- Carries drive from a reduction gear to the brush roller of a floor robot, across a gap that the two cannot bridge directly. It need not change the ratio.
- Runs on a fixed 2 mm steel pin, greased. Heights from the face of the pin's boss; the lid's boss is at 8.7 mm.
- Driving pinion: 13 teeth, module 0.6, shift +0.3, 15.3 mm away, teeth from 0.5 to 8.5 mm.
- Driven gear: 28 teeth, module 0.6, shift +0.3, 19.8 mm away, teeth from 4.1 to 8.5 mm.
- A larger wheel on the driving pinion's shaft comes within 3.4 mm of this axis, below 2.3 mm.
- Peak torque at the driven gear 0.13 N m; about 770 rpm.
- One per robot, 60,000 a year.

The two centre distances fix the tooth count: 15.3 x 2 / 0.6 less 13 gives 38, and 19.8 mm with 28 teeth agrees. A shift of -0.3 balances the +0.3 on both neighbours.

The teeth are 4.4 mm wide, matching the driven gear. Each mesh carries 0.13 N m / 8.4 mm = 15.5 N at peak. Even if both tooth loads add up on the pin, that is about 33 N with the 20 degree pressure angle, over a bore 8.3 mm long, or 2 MPa, easy for greased acetal on steel.

That long bore also keeps the gear from tilting. Below the teeth only a slim 5 mm hub continues toward the boss, because the neighbouring wheel passes close by. The wheel is cored to a 1.6 mm web for even shrinkage, and moulding needs no finishing of the teeth.

The model, in CadQuery:

```python
"""Idler gear. The face of the pin's boss is at z = 3.3 (PIN_SEAT), not at z = 0."""

import math
import cadquery as cq


def polar(r, angle, at=(0, 0)):
    return at[0] + r * math.cos(math.radians(angle)), at[1] + r * math.sin(math.radians(angle))


SIDES = -1, 1
DRAFT = 0.6
THIN = 1.6
BACKLASH = 0.07
IDLER = (0.6, 38, -0.3)
GEAR_Z1 = 11.8
HIGH_ROW = 7.4
PIN = 2
PIN_SEAT = 3.3


def teeth(gear, z0):
    """Involute outline, 20 degrees, with a tooth on +x."""
    m, z, shift = gear
    angle = math.radians(20)
    base, tip, root = m * z / 2 * math.cos(angle), m * (z / 2 + 1 + shift), m * (z / 2 - 1.25 + shift)
    at_base = (m * (math.pi / 2 + 2 * shift * math.tan(angle)) - BACKLASH) / (m * z) + math.tan(angle) - angle
    flank = []
    for r in (base, (base + tip) / 2, tip):
        a = math.acos(base / r)
        flank.append((r, math.degrees(at_base - math.tan(a) + a)))
    outline = cq.Workplane("XY", origin=(0, 0, z0))
    for k in range(z):
        up, down = ([polar(r, 360 * k / z + s * half) for r, half in flank] for s in SIDES)
        feet = [polar(root, 360 * k / z + s * flank[0][1]) for s in SIDES]
        outline = outline.moveTo(*feet[0]) if k == 0 else outline.lineTo(*feet[0])
        outline = (
            outline.lineTo(*up[0])
            .threePointArc(up[1], up[2])
            .lineTo(*down[2])
            .threePointArc(down[1], down[0])
            .lineTo(*feet[1])
        )
    return outline.close()


def gear_wheel(gear, z0, z1, hub):
    """A moulded wheel, cored from above to an even web."""
    core = (
        cq.Workplane("XY", origin=(0, 0, z1))
        .circle(gear[0] * (gear[1] / 2 - 4.2))
        .extrude(z0 + THIN - z1, taper=DRAFT)
    )
    boss = cq.Workplane("XY", origin=(0, 0, z0)).circle(hub / 2).extrude(z1 - z0, taper=DRAFT)
    return teeth(gear, z0).extrude(z1 - z0).cut(core).union(boss)


lower_hub = (
    cq.Workplane("XY", origin=(0, 0, HIGH_ROW))
    .circle(2.5)
    .extrude(PIN_SEAT + 0.2 - HIGH_ROW, taper=DRAFT)
)

# It runs on a gear pin.
result = (
    gear_wheel(IDLER, HIGH_ROW, GEAR_Z1, 6)
    .union(lower_hub)
    .faces("<Z")
    .workplane(origin=(0, 0, 0))
    .hole(PIN + 0.1)
)
```
